This is the top of a plush bear's trunk, on which a sleeper lays their head.

Heights are from the bed, lengths from an upright plane 4 mm behind the rump.

- The flank's upper edge, to which it is sewn, is level at 102 mm. It is about 276 mm across at 170 mm, 252 at 280 and 237 at 360.
- The head joins at an upright plane at 474 mm.
- Stuffed hind legs join at upright planes through (84, ±112), facing 123° from the head's direction. A stuffed foreleg joins through (438, -100), facing 50° outward.
- The matching plane at (438, +100) must stay open for a moving leg. The panel's edge there is sewn to that leg's plush gusset, together with the fabric pocket that keeps the fibre off the drive.
- Foam and loose fibre fill the trunk from below.
- It carries a head of 50 N, with no seam under the cheek.
- The top stays under 150 mm.
- Skin contact, sweat and washing.
- Five a year.

A cheek rests here all night, so the panel is one piece with its only joins at the edges. I use short-pile plush on a knit that stretches both ways, about 1 mm thick. The stretch lets a flat-cut piece take a shallow dome. It is cut flat, sewn inside out and turned, which needs no tool for five a year.

From the level seam at 102 mm it rises to 135 mm at its highest, at the 170 mm mark. That is 33 mm of bulge for the filling, and it stays below the 150 mm limit.

At the neck, both hips and the stuffed foreleg the cloth turns down as a flat strip, the upper part of the patch that closes the trunk there. Those limbs are sewn against it and the fibre stays in. At the fourth corner there is no strip, so the moving leg's drive can pass.

CAD program (CadQuery, mm):

```python
"""Belly panel.

Z = 0 is its seam with the flank, 102 above the bed. The origin is on the trunk's middle line, where the lengths start;
X points 50 degrees from the head's direction, toward the side of the open corner.
"""

import math
import cadquery as cq

CLOTH = 1  # short-pile plush on a knit that stretches both ways
LEFT, RIGHT = -1, 1
NECK_X = 474
SIDE_SEAM_Z = 102  # runs level
TRUNK = [(4, -120, 120, -6, 122, (2.5, 3), 50), (95, -146, 146, -6, 134, (2.7, 3), 50), (170, -153, 153, -6, 135, (2.8, 3), 50),
         (280, -141, 141, -6, 131, (2.9, 3), 50), (360, -133, 133, -6, 127, (3, 3), 52), (412, -128, 128, -6, 124, (3.4, 3), 56),
         (446, -112, 112, -3, 122, (3.2, 2.7), 60), (NECK_X + 4, -66, 66, 6, 123, (2.5, 2.3), 64)]
RUMP_DEPTH = 78
HIP_AT, HIP_TURN = (84, 112), 123  # the right seam's plane; the left one is its mirror image
SHOULDER_AT, SHOULDER_TURN = (438, 100), 50


def between(rows, x):
    """The row at x, on curves that pass through the given rows and never overshoot them."""
    rows = [(*r[:5], *(r[5] if isinstance(r[5], tuple) else (r[5], r[5])), r[6]) for r in rows]
    rates = [[(v - u) / (b[0] - a[0]) for u, v in zip(a, b)] for a, b in zip(rows, rows[1:])]
    slopes = [rates[0], *([2 * p * q / (p + q) if p * q > 0 else 0 for p, q in zip(a, b)] for a, b in zip(rates, rates[1:])), rates[-1]]
    k = max(i for i in range(len(rates)) if i == 0 or rows[i][0] <= x)
    h = rows[k + 1][0] - rows[k][0]
    t = (x - rows[k][0]) / h
    return [(1 + 2 * t) * (1 - t) ** 2 * a + t * (1 - t) ** 2 * h * p + t * t * (3 - 2 * t) * b + t * t * (t - 1) * h * q
            for a, b, p, q in zip(rows[k], rows[k + 1], slopes[k], slopes[k + 1])]


def rings_of(rows, start=0, end=0, step=10, around=24):
    """Rings of points round X through the rows, at even steps; start and end are the depths of domes."""
    first, last = rows[0][0], rows[-1][0]
    arcs = [math.radians(a) for a in range(6, 90, 2)]
    fine = [(first + start * (1 - math.cos(a)), math.sin(a)) for a in arcs if start]
    fine += [(first + start + (last - end - first - start) * k / 20, 1) for k in range(21)]
    fine += [(last - end * (1 - math.cos(a)), math.sin(a)) for a in arcs[::-1] if end]
    girth = sum(r[2] - r[1] + r[4] - r[3] for r in rows) / len(rows) / 4
    run = [0]
    for a, b in zip(fine, fine[1:]):
        run.append(run[-1] + math.hypot(b[0] - a[0], girth * (b[1] - a[1])))
    rings, count = [], round(run[-1] / step)
    for i in range(count + 1):
        along = run[-1] * i / count
        k = max(j for j in range(len(fine) - 1) if run[j] <= along)
        t = (along - run[k]) / (run[k + 1] - run[k])
        x, size = (a + (b - a) * t for a, b in zip(fine[k], fine[k + 1]))
        _, y0, y1, z0, z1, above, below, mid = between(rows, x)
        ring = []
        for c, s in ((math.cos(2 * math.pi * j / around), math.sin(2 * math.pi * j / around)) for j in range(around)):
            n, high = (above, z1 - mid) if s > 0 else (below, mid - z0)
            full = size * (abs(c) ** n + abs(s) ** n) ** (-1 / n)
            ring.append(cq.Vector(x, (y0 + y1) / 2 + (y1 - y0) / 2 * c * full, mid + high * s * full))
        rings.append(ring)
    return rings


def middle(ring):
    return sum(ring, cq.Vector()) * (1 / len(ring))


def inward(rings, wall):
    """The rings moved in by wall, square to the surface; the first and last stay flat."""
    out = []
    for i, ring in enumerate(rings):
        before, after = rings[max(i - 1, 0)], rings[min(i + 1, len(rings) - 1)]
        out.append([p - (ring[(k + 1) % len(ring)] - ring[k - 1]).cross(after[k] - before[k]).normalized() * wall for k, p in enumerate(ring)])
    for i in (0, -1):
        centre = middle(rings[i])
        normal = (rings[i][0] - centre).cross(rings[i][len(rings[i]) // 4] - centre).normalized()
        level = middle(out[i])
        out[i] = [p - normal * normal.dot(p - level) for p in out[i]]
    return out


def loop(ring):
    """A smooth closed line through a ring's points, in four quarters."""
    quarter, twice = len(ring) // 4, ring + ring
    way = lambda k: ((twice[k + 1] - twice[k - 1]) * 8 - (twice[k + 2] - twice[k - 2])) * (1 / 12)
    return cq.Wire.assembleEdges([
        cq.Edge.makeSpline(twice[k:k + quarter + 1], tangents=[way(k), way(k + quarter)], parameters=list(range(quarter + 1)), scale=False)
        for k in range(0, len(ring), quarter)])


def hull(rings, wall=0):
    """The smooth solid through the rings, or the room inside a wall of that thickness."""
    return cq.Workplane(obj=cq.Solid.makeLoft([loop(ring) for ring in (inward(rings, wall) if wall else rings)]))


def behind(body, *planes, by=0):
    """What lies behind the planes, each moved back by that much."""
    for plane in planes:
        body = body.cut(cq.Workplane(plane).workplane(offset=-by).rect(3000, 3000).extrude(1500))
    return body


def facing(plane):
    return cq.Plane(plane.origin, plane.xDir, plane.zDir * -1)


def seam(at, turn, side):
    """The upright plane of a leg's seam, looking away from the trunk."""
    return cq.Plane((at[0], side * at[1], 0), normal=(math.cos(math.radians(turn)), side * math.sin(math.radians(turn)), 0))


HIP = {side: seam(HIP_AT, HIP_TURN, side) for side in (LEFT, RIGHT)}
SHOULDER = {side: seam(SHOULDER_AT, SHOULDER_TURN, side) for side in (LEFT, RIGHT)}
NECK = cq.Plane.named("YZ", (NECK_X, 0, 0))
SIDE_SEAM = cq.Plane((0, 0, SIDE_SEAM_Z), SHOULDER[RIGHT].zDir, (0, 0, 1))


def trunk_form(wall=0):
    """The trunk, closed flat where the head and the three stuffed legs are sewn on."""
    trunk = hull(rings_of(TRUNK, start=RUMP_DEPTH, step=13, around=32), wall)
    return behind(trunk, NECK, *HIP.values(), SHOULDER[LEFT], by=wall)


def panel(outside, inside, base, *trims):
    """Cloth between two forms, standing on the plane base and trimmed at the other planes; built about base."""
    cloth = behind(outside, facing(base), *trims).cut(inside)
    return cq.Workplane(obj=base.toLocalCoords(cloth.val()))


result = panel(trunk_form(), trunk_form(CLOTH), SIDE_SEAM, SHOULDER[RIGHT])
```
